A robot's spring balancer hangs by one side on a shaft, and swings 13 degrees each way. Design that shaft. Datum is the outer face of the pad on the balancer's body, with distances outward.

The pad has a seat 162 mm across and 20 mm deep, with twelve M12 threads on 68 mm radius. A fixed housing starts at 4 mm. In it sit a lip seal for a 110 mm shaft, from 4 to 11 mm, and two taper roller bearings 32018 X, bore 90 mm, at 11 to 43 and 61 to 93 mm. An end plate with four M8 screws on 30 mm radius clamps them through a shim, so the shaft must end short of 93 mm.

The springs pull with 15 to 37 kN across the shaft, along a line 170 mm inside the datum. Some dust and coolant; 1,500 a year.

All the force hangs on an overhung shaft, so bending decides. At the inner bearing's shoulder the moment is 37 kN × 181 mm = 6.7 kN m. On 90 mm that makes 94 MPa, pulsing, with a notch on top. 42CrMo4 and a 1.6 mm radius in that corner cover it.

Shaft and flange are turned in one piece, because a joint would sit where the moment is high. The flange is 20 mm thick and fits its seat with 0.06 mm of play. The moment at the seat, 37 × 0.15 = 5.6 kN m, puts 2 × 5.6 / (12 × 0.068) = 14 kN on the worst screw. The counterbores are 10 mm deep, so the M12 heads stand 2 mm proud and pass the housing with 2 mm.

The 110 mm land for the seal doubles as the bearing's shoulder. The journal is ground and ends at 85 mm, 8 mm inside the outer bearing. There the end plate seats on the shaft, and the shim sets how hard it presses on the rings.

The model, in FreeCAD:

```python
"""Pivot shaft."""

import FreeCAD as App
import Part
from FreeCAD import Vector
from math import cos, radians, sin, sqrt

PITCH = {3: 0.5, 4: 0.7, 5: 0.8, 6: 1, 8: 1.25, 10: 1.5, 12: 1.75, 16: 2, 20: 2.5, 24: 3}
LEAD_IN = 0.8  # chamfer of bores, spigots and shaft ends
PLAY = 0.06


def polar(r, angle, centre=(0, 0)):
    return centre[0] + r * cos(radians(angle)), centre[1] + r * sin(radians(angle))


def ring(z, r, count):
    """Points on a bolt circle, at so many even steps that straddle the axes."""
    return [Vector(*polar(r, 360 * (k + 0.5) / count), z) for k in range(count)]


PIVOT_BEARING_D = 90
PIVOT_BEARING_SHAFT_FIT = 0.01  # the mean interference of the inner ring
PIVOT_SEAL = (110, 140, 7)
PIVOT_FLANGE_D = 162
PIVOT_FLANGE_HIGH = 20
PIVOT_BOLT_R = 68
PIVOT_SHAFT = [(PIVOT_FLANGE_D - PLAY, 0), (PIVOT_SEAL[0], 11), (PIVOT_BEARING_D + PIVOT_BEARING_SHAFT_FIT, 85)]  # steps (d, to z)
PIVOT_SHAFT_ROOT = 1.6  # radius at the shoulder of the bearing


def drill(at, d, depth):
    return Part.makeCylinder(d / 2, depth, at, Vector(0, 0, -1))


def turn(start, outside, edge, root):
    """The shaft, its outer corners chamfered and the shoulder of its bearing filleted."""
    (flange_d, flange_top), (seal_d, shoulder), (journal_d, end) = outside
    flange_r, seal_r, journal_r = flange_d / 2, seal_d / 2, journal_d / 2
    lower = Part.makePolygon([Vector(r, 0, z) for r, z in [
        (0, start),
        (flange_r - edge, start),
        (flange_r, start + edge),
        (flange_r, flange_top - edge),
        (flange_r - edge, flange_top),
        (seal_r, flange_top),
        (seal_r, shoulder - edge),
        (seal_r - edge, shoulder),
        (journal_r + root, shoulder),
    ]])
    inset = root * (1 - 1 / sqrt(2))
    fillet = Part.Arc(
        Vector(journal_r + root, 0, shoulder),
        Vector(journal_r + inset, 0, shoulder + inset),
        Vector(journal_r, 0, shoulder + root),
    ).toShape()
    upper = Part.makePolygon([Vector(r, 0, z) for r, z in [
        (journal_r, shoulder + root),
        (journal_r, end - edge),
        (journal_r - edge, end),
        (0, end),
        (0, start),
    ]])
    section = Part.Face(Part.Wire(lower.Edges + [fillet] + upper.Edges))
    return section.revolve(Vector(0, 0, 0), Vector(0, 0, 1), 360)


shaft = turn(-PIVOT_FLANGE_HIGH, PIVOT_SHAFT, LEAD_IN, PIVOT_SHAFT_ROOT)

holes = []
# counterbored bolt holes through the flange
for p in ring(0, PIVOT_BOLT_R, 12):
    holes += [drill(p, 20, 10), drill(p, 13.5, 25)]
# M8 holes for the retainer: thread, then core
for p in ring(PIVOT_SHAFT[-1][1], 30, 4):
    holes += [drill(p, 8, 17), drill(p, round(8 - PITCH[8], 1), 21)]

result = shaft.cut(holes)
Part.show(result)
```
